- The part is the outer skin of one link of a snake robot. It grips painted concrete and sheet steel, and shields the link's frame and wires.
- Coordinates in mm from the rear joint's axis (z), x forward. The next joint, at x 84, bends at right angles to this one.
- The frame's plate is an octagon 46 across flats, from x 51.5 to 54. The skin goes on from the front and is carried here.
- Two legs, 19 wide, run back from the plate to the axis. Their outer faces lie at z −23 and 21.5.
- A screw on the axis at z −23, and horn screws on the other leg up to x 17.5, must stay open to a key. The horn ends at x 21.
- Joints bend ±90°; skins of neighbouring links may touch only beyond that.
- Everything stays within Ø60 round the spine.
- Robot weight 20 N, dragged over dry, dusty floors. Yearly need: 150.

Grip and a fit without screws both point to a soft rubber. I take silicone of Shore A 50, pressed in a shut mould round a core; it stretches enough to come off the core and to go over the plate.

The skin is a barrel 55 mm across with a 1.4 mm wall. Inside, an octagonal collar 1 mm smaller than the plate is stretched over its rim. A lip in front and two beads behind keep it from creeping along.

Bent to 90°, the neighbour lies across the joint as a cylinder of 27.5 mm radius. Each side is therefore scalloped to 28.5 mm, which leaves 1 mm. Over the pivot leg a tongue remains, about 3 mm thick, with a 6.4 mm hole for the key. On the other leg the skin starts at x 18, with a notch round the horn's tip.

Twelve slots, 16 mm long and 2.4 mm wide, break up the surface; they pass the wall and leave the collar whole.

CAD program (build123d, mm):

```python
"""Grip cover."""

import math
from build123d import *

PITCH = 84  # axis to axis
SERVO_TAIL = 30
OCTAGON, PLATE_T = 46, 2.5
PLATE_X = PITCH - SERVO_TAIL  # the face that carries the next servo
CORNER_T = 7
LEG_T = 2.5
ARM_LEG_Z = 19
ARM_Z = ARM_LEG_Z + LEG_T
COVER_D, COVER_CROWN_X = 55, 48
COVER_FRONT, COVER_FRONT_D, COVER_REAR = PITCH - 13, 52.6, 18
COVER_WALL, COVER_GRIP = 1.4, 1  # a collar inside is stretched over the plate's rim
LIP_D, LIP_T = 47.4, 1.2  # lies before the plate's corners
BEAD_H, BEAD_L, BEAD_W = 0.7, 2, 8  # snaps behind the plate
RIB_W, RIB_X, RIB_Y = 1.2, 26, 4.7  # two ribs stand on each leg
SCALLOP_R = 28.5  # leaves the joint free
TONGUE_R, TONGUE_D, TONGUE_HALF, TONGUE_HOLE = 8, 51.4, 12, 6.4
ARM_NOTCH_R = 5.2
SLOT_L, SLOT_W, SLOT_STEP, SLOT_X = 16, 2.4, 15, 47  # three on each side; the step is in degrees
SLOT_FLOOR = 25.4  # they pass the wall and leave the collar whole
VENT_L, VENT_X, SEAM_W, SEAM_DEPTH = 6, 64, 1.6, 0.5  # short slot and seam on each diagonal
POST_NOTCH, FRONT_NOTCH = (15, 7), (10, 3.5)  # width, depth
LOW = (Align.CENTER, Align.CENTER, Align.MIN)


def level(z):
    return Plane.XY.offset(z)


def across(x):
    """The plane square to the spine at x; a sketch on it is drawn in y and z."""
    return Plane.YZ.offset(x)


def rods(points, d, z0, z1, mode=Mode.ADD):
    """Cylinders along z, added to or cut from the part that is being built."""
    with Locations(*[(x, y, z0) for x, y in points]):
        Cylinder(d / 2, z1 - z0, align=LOW, mode=mode)


def bars(points, d, x0, x1, mode=Mode.ADD):
    """Cylinders along x at (y, z)."""
    with Locations(*[((x0 + x1) / 2, y, z) for y, z in points]):
        Cylinder(d / 2, x1 - x0, rotation=(0, 90, 0), mode=mode)


def octagon(flats):
    with BuildSketch() as outline:
        RegularPolygon(flats / 2, 8, major_radius=False, rotation=22.5)
    return outline.sketch


def tangent_point(radius, point):
    """Where the line from point touches a circle about the origin, on the counterclockwise side."""
    turn = math.atan2(point[1], point[0]) + math.acos(radius / math.hypot(*point))
    return radius * math.cos(turn), radius * math.sin(turn)


def teardrop(radius, x, half):
    """A round end about the origin that widens to twice half at x."""
    tx, ty = tangent_point(radius, (x, half))
    with BuildSketch() as outline:
        with BuildLine():
            Polyline((tx, ty), (x, half), (x, -half), (tx, -ty))
            ThreePointArc((tx, -ty), (-radius, 0), (tx, ty))
        make_face()
    return outline.sketch


def barrel(inset=0.0):
    """Half section of the cover's outside, to be revolved about x: two arcs that meet level at the crown."""
    crown = (COVER_CROWN_X, COVER_D / 2 - inset)
    rear, front = (-TONGUE_R - 1, TONGUE_D / 2 - inset), (COVER_FRONT, COVER_FRONT_D / 2 - inset)
    with BuildSketch() as section:
        with BuildLine():
            TangentArc(crown, rear, tangent=(-1, 0))
            TangentArc(crown, front, tangent=(1, 0))
            Polyline(rear, (rear[0], 0), (COVER_FRONT, 0), front)
        make_face()
    return section.sketch


def cover_seams():
    """A shallow groove along each diagonal."""
    with BuildPart() as seams:
        with BuildSketch():
            with Locations((-TONGUE_R, 0)):
                Rectangle(COVER_FRONT + TONGUE_R, COVER_D, align=(Align.MIN, Align.MIN))
            add(barrel(SEAM_DEPTH), mode=Mode.SUBTRACT)
        extrude(amount=SEAM_W / 2, both=True)
    return [seams.part.rotate(Axis.X, 45 + 90 * i) for i in range(4)]


def cover_slot(x, length):
    with BuildSketch() as slot:
        with Locations((x, 0)):
            SlotOverall(length, SLOT_W)
    return slot.sketch


def rim_notch(width, depth):
    with BuildSketch() as notch:
        with Locations((COVER_FRONT + depth, 0)):
            RectangleRounded(4 * depth, width, min(depth, width / 2) - 0.5)
    return notch.sketch


def outward(turn):
    return Plane.XY.rotated((turn, 0, 0))


def cover_hollow(rear, arm_leg, bead_at, pad_to=None):
    """The room inside a cover. It leaves the collar with its lip, two ribs on each leg, two beads behind the edge bead_at and, up to pad_to, a pad on the pivot leg."""
    flat, behind, (edge_x, edge_y) = (OCTAGON - COVER_GRIP) / 2, PLATE_X - PLATE_T, bead_at
    with BuildPart() as hollow:
        revolve(barrel(COVER_WALL), Axis.X)
        bars([(0, 0)], COVER_D, behind, PLATE_X + LIP_T, Mode.SUBTRACT)
        extrude(across(behind) * octagon(2 * flat), amount=PLATE_T)
        bars([(0, 0)], LIP_D, PLATE_X, PLATE_X + LIP_T)
        with BuildSketch(across(max(rear, RIB_X))):
            for y in (RIB_Y, -RIB_Y):
                with Locations((y, arm_leg)):
                    Rectangle(RIB_W, COVER_D, align=(Align.CENTER, Align.MIN))
                with Locations((y, -OCTAGON / 2)):
                    Rectangle(RIB_W, COVER_D, align=(Align.CENTER, Align.MAX))
        extrude(amount=PLATE_X - CORNER_T - max(rear, RIB_X), mode=Mode.SUBTRACT)
        if pad_to:
            with Locations((rear, 0, -OCTAGON / 2)):
                Box(pad_to - rear, COVER_D, COVER_D, align=(Align.MIN, Align.CENTER, Align.MAX), mode=Mode.SUBTRACT)
        with BuildSketch():
            Polygon((edge_x, COVER_D), (edge_x - BEAD_L, COVER_D), (edge_x - BEAD_L, edge_y), (edge_x - BEAD_H, edge_y - BEAD_H), (edge_x, edge_y - BEAD_H), align=None)
            mirror(about=Plane.XZ)
        extrude(amount=BEAD_W / 2, both=True, dir=(0, 0, 1), mode=Mode.SUBTRACT)
    return hollow.part


def cover_shell(rear, hollow):
    """Barrel, seams and hollow, built into the current part."""
    revolve(barrel(), Axis.X)
    split(bisect_by=across(rear), keep=Keep.TOP)
    add(cover_seams(), mode=Mode.SUBTRACT)
    add(hollow, mode=Mode.SUBTRACT)


def cover_openings():
    for i in range(4):
        for turn in (-SLOT_STEP, 0, SLOT_STEP):
            extrude(outward(90 * i + turn).offset(SLOT_FLOOR) * cover_slot(SLOT_X, SLOT_L), amount=COVER_D, mode=Mode.SUBTRACT)
        extrude(outward(90 * i) * rim_notch(*(FRONT_NOTCH if i % 2 else POST_NOTCH)), amount=COVER_D, mode=Mode.SUBTRACT)
        extrude(outward(90 * i + 45) * cover_slot(VENT_X, VENT_L), amount=COVER_D, mode=Mode.SUBTRACT)


def cover_relief():
    """What is cut from the rear so that the joint swings: a scallop each side, which leaves the tongue over the pivot leg."""
    with BuildPart() as relief:
        with Locations((COVER_REAR, 0, 0)):
            Box(PITCH / 2, 2 * COVER_D, 2 * COVER_D, align=(Align.MAX, Align.CENTER, Align.CENTER))
        Cylinder(SCALLOP_R, 2 * COVER_D, rotation=(90, 0, 0))
        extrude(level(-OCTAGON / 2) * teardrop(TONGUE_R, COVER_REAR, TONGUE_HALF), amount=COVER_D, dir=(0, 0, -1), mode=Mode.SUBTRACT)
    return relief.part


def grip_hollow():
    return cover_hollow(-TONGUE_R - 1, ARM_Z, (PLATE_X - PLATE_T, (OCTAGON - COVER_GRIP) / 2), COVER_REAR)


hollow = grip_hollow()
with BuildPart() as cover:
    cover_shell(-TONGUE_R - 1, hollow)
    add(cover_relief(), mode=Mode.SUBTRACT)
    rods([(0, 0)], TONGUE_HOLE, -COVER_D, 0, Mode.SUBTRACT)
    rods([(COVER_REAR, 0)], 2 * ARM_NOTCH_R, 0, COVER_D, Mode.SUBTRACT)
    cover_openings()

result = cover.part
```
